The rear wall of a robot's upper box, which is 200 mm wide, carries the emergency stop's housing and a radio antenna. From its middle, M4 nuts in the box's sides are at 90 mm to each side, 20 mm up and down. The box's sides have inward folds that leave 156 mm free between them, and base and deck are 35 mm below and above. The housing is screwed on from outside with four M3 screws at ±52 and ±16 mm, and its top and bottom walls press on the panel 27 to 29 mm from the middle, over 76 mm of width. Its wires come through a grommet for a 20 mm hole at the centre. The antenna has a 6.35 mm stud, 68 mm to the button's side. Someone may hit the button, 20 mm off centre, with 150 N.

A hit on the button decides this shape. The nearer side of the box takes 150 N x 110 / 180 = 92 N. At the ends of the housing's top and bottom walls, 52 mm away, that bends the panel with 4.8 N m. A flat 69 x 1.5 mm strip would reach 184 MPa, too close to the 195 MPa yield of 5052 aluminium.

So I fold the top and bottom edges inward by 22 mm, and the stress there drops to about 12 MPa. The folds are 154 mm long, to pass between the box's sides with 1 mm at each end. Beyond them the flat panel has only 13 mm to the screws, and sees 51 MPa. The bends begin 2.5 mm from the housing's walls, so the push enters close to the stiff edges.

The panel is laser-cut from 1.5 mm sheet, with 1.5 mm reliefs at the ends of the folds. The housing's screws get clinch nuts, as nobody can hold a nut inside the closed box.

CAD program (build123d, mm):

```python
"""Rear panel."""

from build123d import *

THICK = 2  # sheet of the stop's housing
THIN = 1.5  # sheet of this panel
FLANGE = 22  # over the outside of the bend
FOOT_HOLE = {THIN: 7.5, THICK: 10}
PANEL_CORNER = 1
M4_CLEAR = 4.5
M3_CLINCH = 4.2
BASE_W = 200
UPPER_H = 70
UPPER_SEAM = 0.5  # above and below the upper panels
UPPER_SCREW_Y, UPPER_SCREW_PITCH = 90, 40
REAR_FLANGE_L, RELIEF = 154, 1.5  # the folds that bear a blow on the stop button
POD_W = 84
POD_SCREW_PITCH = 32
GROMMET_HOLE = 20
ANTENNA_Y = 68
ANTENNA_THREAD = 6.35
PANEL_PLAY = 0.2


def polar(radius, angle):
    return Vector(radius, 0).rotate(Axis.Z, angle)


def flange_section(reach, facing, t, leg=FLANGE):
    """Bend and leg of a flange that stands up from a web; its outside lies `reach` from the middle, and the inside radius is t."""
    with BuildSketch(Plane(origin=polar(reach, facing), x_dir=polar(1, facing), z_dir=polar(1, facing - 90))) as section:
        with BuildLine():
            RadiusArc((-2 * t, 0), (0, 2 * t), -2 * t)
            Polyline((0, 2 * t), (0, leg), (-t, leg), (-t, 2 * t))
            RadiusArc((-t, 2 * t), (-2 * t, t), t)
            Line((-2 * t, t), (-2 * t, 0))
        make_face()
    return section.sketch


def pod_screw_places():
    return [(side * (POD_W / 2 + FOOT_HOLE[THICK]), row * POD_SCREW_PITCH / 2) for side in (-1, 1) for row in (-1, 1)]


def upper_panel_outline():
    with BuildSketch() as outline:
        RectangleRounded(BASE_W, UPPER_H - 2 * UPPER_SEAM, PANEL_CORNER)
        with GridLocations(2 * UPPER_SCREW_Y, UPPER_SCREW_PITCH, 2, 2):
            Circle(M4_CLEAR / 2, mode=Mode.SUBTRACT)
    return outline.sketch


height = UPPER_H - 2 * UPPER_SEAM
with BuildPart() as panel:
    with BuildSketch():
        add(upper_panel_outline())
        with GridLocations(0, height, 1, 2):
            Rectangle(REAR_FLANGE_L + 2 * RELIEF, 4 * THIN, mode=Mode.SUBTRACT)
        Circle(GROMMET_HOLE / 2, mode=Mode.SUBTRACT)
        with Locations(*pod_screw_places()):
            Circle(M3_CLINCH / 2, mode=Mode.SUBTRACT)
        with Locations((-ANTENNA_Y, 0)):
            Circle((ANTENNA_THREAD + PANEL_PLAY) / 2, mode=Mode.SUBTRACT)
    extrude(amount=THIN)
    for facing in (90, 270):
        extrude(flange_section(height / 2, facing, THIN), amount=REAR_FLANGE_L / 2, both=True)

result = panel.part
```
